- Joins a liquid port of a chemical pump to flared PFA tube. One serves suction, one discharge.
- Datum: the front face of the pump's PTFE body. The port has a recess 48 mm wide and 3 mm deep. On its floor stands a ring-shaped tongue, 43.5 mm outside, 2.5 mm wide and 3 mm high. Behind it is an M36x2 thread for an 18 mm stud, then a 17 mm passage.
- The tube is 19.05 mm outside and 15.8 mm inside. Its end is flared over this part and held by a nut with 11 mm of 1-20 UNEF thread.
- It must be held with a spanner while the nut is tightened.
- Proof pressure of 7.5 bar within the tongue pushes it out with 1.1 kN.
- HF, HCl, H2SO4, NH4OH, H2O2 and pure water, 5 to 100 °C; neither metal nor rubber.
- The lower port's axis is 28 mm above the mounting plate.
- 600 a year.

The liquid runs straight through this part, so it is PTFE, turned from bar. The bore is 15.8 mm like the tube's, which leaves no step between them.

PTFE creeps, and a face seal would slacken with its thread. So a groove 2.4 mm wide goes over the 2.5 mm tongue and seals on its flanks. Only 2.15 mm of wall is left outside the groove, but the 47.7 mm spigot sits in the 48 mm recess, which backs it after 0.15 mm.

The M36 stud is weakest at its 32.8 mm thread relief. Less the bore, that is 649 mm², so 1.1 kN gives 1.7 MPa.

At the tube's end, a 19.05 mm nose reaches 7 mm beyond the thread and ends in a 45° cone. The flare is pushed over it, and the nut clamps it there.

The collar is 52 mm across, which clears the plate by 2 mm at the lower port. It is 27 mm long and has two flats, 48 mm apart, for the spanner.

The model, in CadQuery:

```python
"""Adapter."""

import cadquery as cq

M36 = (36, 2)  # d, pitch
PLAY = 0.3
TONGUE_W = 2.5
TONGUE_H = 3
GROOVE_W = 2.4
TONGUE_D = 43.5  # outside diameter of the port's tongue
LIQUID = (19.05, 15.8, (25.4, 1.27), 11, 7)  # od, bore, thread, thread_l, nose_l
NOSE_LAND = 0.3
NECK_W = 4.5
PLUG_STUD = 18
ADAPTER_D, ADAPTER_L, ADAPTER_CHAMFER = 52, 27, 2
ADAPTER_AF = 48
ADAPTER_FLAT = 16
SPIGOT_D = 48


def relief(thread):
    """Width and depth of the groove in which an outside thread ends."""
    d, pitch = thread
    return min(round(2 * pitch), NECK_W), round(0.8 * pitch, 1)


def stud(thread, tip, shoulder=0):
    """Outline (radius, z) of an outside thread, from its chamfered tip to its relief."""
    (width, depth), r, way = relief(thread), thread[0] / 2, 1 if shoulder > tip else -1
    neck = shoulder - way * width
    return [(r - depth, tip), (r, tip + way * depth), (r, neck), (r - depth, neck), (r - depth, shoulder)]


def drum(d, z0, z1, edge):
    """Outline of a cylinder whose edge at z1 is broken."""
    return [(d / 2, z0), (d / 2, z1 - edge), (d / 2 - edge, z1)]


def nose(flare, z):
    """Outline of a flare fitting's thread and nose, on a collar that ends at z."""
    od, bore, thread, thread_l, nose_l = flare
    root, r, tip = z + thread_l, od / 2, bore / 2 + NOSE_LAND
    cone = root + nose_l
    return stud(thread, root, z)[::-1] + [(r, root), (r, cone), (tip, cone + r - tip)]


def section(outline, bore=0):
    """The half section between an outline and a bore, to be revolved."""
    points = [(bore / 2, outline[0][1]), *outline, (bore / 2, outline[-1][1])]
    return cq.Workplane("XZ").polyline(points).close()


def groove(d):
    """The ring to cut for the groove that goes over a tongue of outside diameter d."""
    r0 = d / 2 - (TONGUE_W + GROOVE_W) / 2
    return cq.Workplane("XY").circle(r0 + GROOVE_W).circle(r0).extrude(TONGUE_H + PLAY)


def flats(across, z0, z1):
    """The blocks to cut for two flats."""
    return (
        cq.Workplane("XY", origin=(0, 0, z0))
        .pushPoints([(across, 0), (-across, 0)])
        .box(across, 2 * across, z1 - z0, centered=(True, True, False))
    )


ADAPTER = [*stud(M36, -TONGUE_H - PLUG_STUD, -TONGUE_H), ((SPIGOT_D - PLAY) / 2, -TONGUE_H), ((SPIGOT_D - PLAY) / 2, 0),
           *drum(ADAPTER_D, 0, ADAPTER_L, ADAPTER_CHAMFER), *nose(LIQUID, ADAPTER_L)]

result = (
    section(ADAPTER, LIQUID[1])
    .revolve(360, (0, 0, 0), (0, 1, 0))
    .cut(flats(ADAPTER_AF, 0, ADAPTER_FLAT))
    .cut(groove(TONGUE_D).translate((0, 0, -TONGUE_H)))
)
```
